- Joins an air-driven robot hand to its arm and passes 25 separate air lines at up to 0.8 MPa.
- Datum: middle of the piece, on its wrist face; x across the hand.
- Sits between two palm plates 23 mm apart.
- Palm plate: four M2.5 screws at x ±7.5 and ±22.5, 5 mm from the wrist face, reaching in 3.7 mm.
- Back plate: two M3 standoffs, 4.2 mm across and 4 mm tall, at x ±35.75, 5 mm from the wrist face. Their screws (5.5 mm heads) go in from the palm side.
- Arm adapter: flat; four M4 bolts on 45 × 15 mm and two 3 mm dowels 45 mm apart, all centred at x -6.5. Its air ports will copy this piece's.
- Each line: an O-ring 2 × 0.75 at the adapter, and a nipple with a 1.47 × 2.5 mm stem and 2.2 mm collar for 1.6 mm hose.
- One panel connector, M10 × 0.75, 12 mm tail, 13 mm hexagon flange.
- Indoors, dry; 20 a year.

Twenty-five sealed lines have to share a face with bolts, dowels and a connector, so the port pattern comes first. I stagger the ports in ten columns, each port 4.3 mm from the next. That leaves 0.9 mm between the 3.4 mm O-ring seats, which are 0.6 mm deep and squeeze the cord by 20 %.

The pattern sits 3 mm toward the back. Centred, its top row would come within a millimetre of the blind threads for the palm plate.

Air on all seats pushes the adapter off with 25 × 9.1 mm² × 0.8 MPa = 182 N, which is light work for four M4 threads through a 10 mm bar.

The bar is 78 × 23 mm. Its ends are cut down to 5 mm feet, so the standoff screws can be reached from the palm side. Each foot is 1 mm thicker than the standoff is tall, so the screw clamps the foot. The connector goes beside the arm's pattern, at x 26.

It is milled from 6061-T6, mostly from the arm's side.

The model, in CadQuery:

```python
"""Wrist manifold. Screwed to both plates. The arm's flat adapter reaches in between them, stands on two dowels and is bolted on to the 25 O-rings."""

import math
import cadquery as cq

GAP = 23
PLATE_SCREW = 2.5
PLATE_CORE = 2.05
BLIND_TAP, BLIND_DRILL = 4.5, 5.3          # blind holes of the plate screws
LEAD_IN = 0.3
NIPPLE_SEAT = 1.5
MANIFOLD_L = 78
MANIFOLD_T = 10
MANIFOLD_SCREWS = (-22.5, -7.5, 7.5, 22.5)
FOOT_L, FOOT_T, FOOT_HOLE = 6.5, 5, 4.3    # at each end; a standoff in the back plate locates it and takes its screw
PORTS_X, PORT_COLUMN, PORT_ROW, PORT_Y = -6.5, 3.75, 2.15, -3
PORT_ORDER = ("thumb", "index", "middle", "little", "ring")
PORT_PATTERN = {"root": (0, -2), "end": (1, -1), "middle": (0, 0), "right": (1, 1), "left": (0, 2)}      # column and row
SEAL_SEAT = (3.4, 0.6)
ARM_PITCH, ARM_SCREW, ARM_DOWEL = (45, 15), 4, 3                                # four M4 round the ports, and two holes 3 H7 for ISO 2338 pins
SOCKET_X = 26
SOCKET_THREAD = 10

FEET = [side * (MANIFOLD_L - FOOT_L) / 2 for side in (-1, 1)]
PORTS = [(PORTS_X + (2 * k + column - 4.5) * PORT_COLUMN, PORT_Y + row * PORT_ROW)
         for k in range(len(PORT_ORDER)) for column, row in PORT_PATTERN.values()]
ARM_BOLTS = [(PORTS_X + i * ARM_PITCH[0] / 2, j * ARM_PITCH[1] / 2) for i in (-1, 1) for j in (-1, 1)]
ARM_DOWELS = [(PORTS_X + i * ARM_PITCH[0] / 2, 0) for i in (-1, 1)]

top = cq.Workplane("XY", origin=(0, 0, MANIFOLD_T))
face = cq.Workplane(cq.Plane(origin=(0, 0, 0), xDir=(1, 0, 0), normal=(0, 0, -1)))
back_face = cq.Workplane("XZ", origin=(0, -GAP / 2, 0))            # of the bar, under the back plate

bar = (
    cq.Workplane("XY")
    .box(MANIFOLD_L, GAP, MANIFOLD_T, centered=(True, True, False))
    .edges("|Z").fillet(1)
    .copyWorkplane(cq.Workplane("XY"))
    .pushPoints([(x, FOOT_T) for x in FEET]).rect(FOOT_L, GAP).cutThruAll()
    .copyWorkplane(top)
    .pushPoints(PORTS).hole(NIPPLE_SEAT)
    .pushPoints(ARM_BOLTS).hole(ARM_SCREW)
    .pushPoints([(SOCKET_X, 0)]).hole(SOCKET_THREAD)
    .copyWorkplane(face)
    .pushPoints([(x, -y) for x, y in PORTS]).hole(*SEAL_SEAT)
    .pushPoints(ARM_DOWELS).cskHole(ARM_DOWEL, ARM_DOWEL + 2 * LEAD_IN, 90)
    .copyWorkplane(back_face)
    .pushPoints([(x, MANIFOLD_T / 2) for x in FEET])
    .cskHole(FOOT_HOLE, FOOT_HOLE + 2 * LEAD_IN, 90, depth=FOOT_T)
)

# blind thread with its core hole and drill point, mouth at the origin
point = PLATE_CORE / 2 / math.tan(math.radians(118 / 2))
blind_thread = (
    cq.Workplane("XY")
    .polyline([
        (0, 0),
        (PLATE_SCREW / 2, 0),
        (PLATE_SCREW / 2, -BLIND_TAP),
        (PLATE_CORE / 2, -BLIND_TAP),
        (PLATE_CORE / 2, -BLIND_DRILL),
        (0, -BLIND_DRILL - point),
    ])
    .close()
    .revolve(360, (0, 0, 0), (0, 1, 0))
)
for x in MANIFOLD_SCREWS:
    bar = bar.cut(blind_thread.translate((x, GAP / 2, MANIFOLD_T / 2)))

result = bar
```
